If the house vacuum of -70 kPa fails, the wafers in our station must stay gripped while the axes stop. A reservoir behind the check valve gives that reserve. It should hold at least 50 cm³.

It sits on the front of a steel valve plate, 228 mm wide and 2 mm thick, whose back can be reached at the bench. Use the lowest 37 mm of the plate and up to 60 mm in front of it; hoses bend just above. Seen from behind, the check valve goes on the right end and a hose union on the left. Each has an M20 x 1.5 stud, 9 mm long, and seals under a hexagon of 24 mm across flats, 27.7 over corners.

An exchange hand grips with 42 N at full vacuum, and a wafer weighs 0.5 N. The air is dry and at room temperature. Any leak eats up the reserve. Forty a year, one per station.

A leak would defeat the purpose, so I avoid welds and lids. The reservoir is one bar of 6061, 228 x 28 x 35 mm, with an 18.5 mm bore right through and an M20 x 1.5 thread in each end. The two fittings close it. Drilling from both ends halves the depth to 114 mm.

With the studs in, about 56 cm³ remain. While the vacuum falls from -70 to -35 kPa it can take in 56 x 35 / 101 = 19 cm³ of leaked air, and a hand then still grips with 21 N. How long that lasts is to be tested.

The height of 28 lets the whole hexagon seal on the end face. Four M4 holes in the back take screws through the plate. They are blind, so they cannot leak. The bore lies 19.5 mm from the plate instead of in the middle at 17.5; there the holes would all but break into the end threads, and here 1.8 mm of wall is left.

It is milled and left bare.

The part in CadQuery (millimetres):

```python
"""Vacuum reservoir. Behind the check valve it keeps the wafers gripped while the axes stop, should the supply fail.

The origin is on the valve plate's back face, 2 mm above the middle of its top edge; y points up and z to the rear."""

import cadquery as cq

PITCH = {2.5: 0.45, 3: 0.5, 4: 0.7, 5: 0.8, 6: 1, 8: 1.25, 10: 1.5}

VALVE_PLATE = (228, 205)
RESERVOIR_Y, RESERVOIR_Z, RESERVOIR_BORE, RESERVOIR_THREAD = -187, -21.5, 18.5, (20, 1.5)  # its axis lies along the foot of the plate
SCREW_D, SCREW_LENGTH = 4, 8
CHASSIS_T = 2

part = cq.Workplane("XY", origin=(0, RESERVOIR_Y, -37)).box(
    VALVE_PLATE[0], 28, 37 - CHASSIS_T, centered=(True, True, False)
)

# The bore, threaded at each end for the check valve and the reservoir union
for side in (1, -1):
    end = cq.Plane(
        origin=(side * VALVE_PLATE[0] / 2, RESERVOIR_Y, RESERVOIR_Z),
        xDir=(0, 0, side),
        normal=(side, 0, 0),
    )
    part = part.copyWorkplane(cq.Workplane(end)).cboreHole(
        RESERVOIR_BORE, RESERVOIR_THREAD[0], 12, VALVE_PLATE[0] / 2
    )

# Tapped holes, to four pitches past the tip
part = (
    part.copyWorkplane(cq.Workplane("XY", origin=(0, RESERVOIR_Y, -CHASSIS_T)))
    .rarray(VALVE_PLATE[0] - 12, 14, 2, 2)
    .hole(SCREW_D, SCREW_LENGTH - CHASSIS_T + 4 * PITCH[SCREW_D])
)

result = part
```
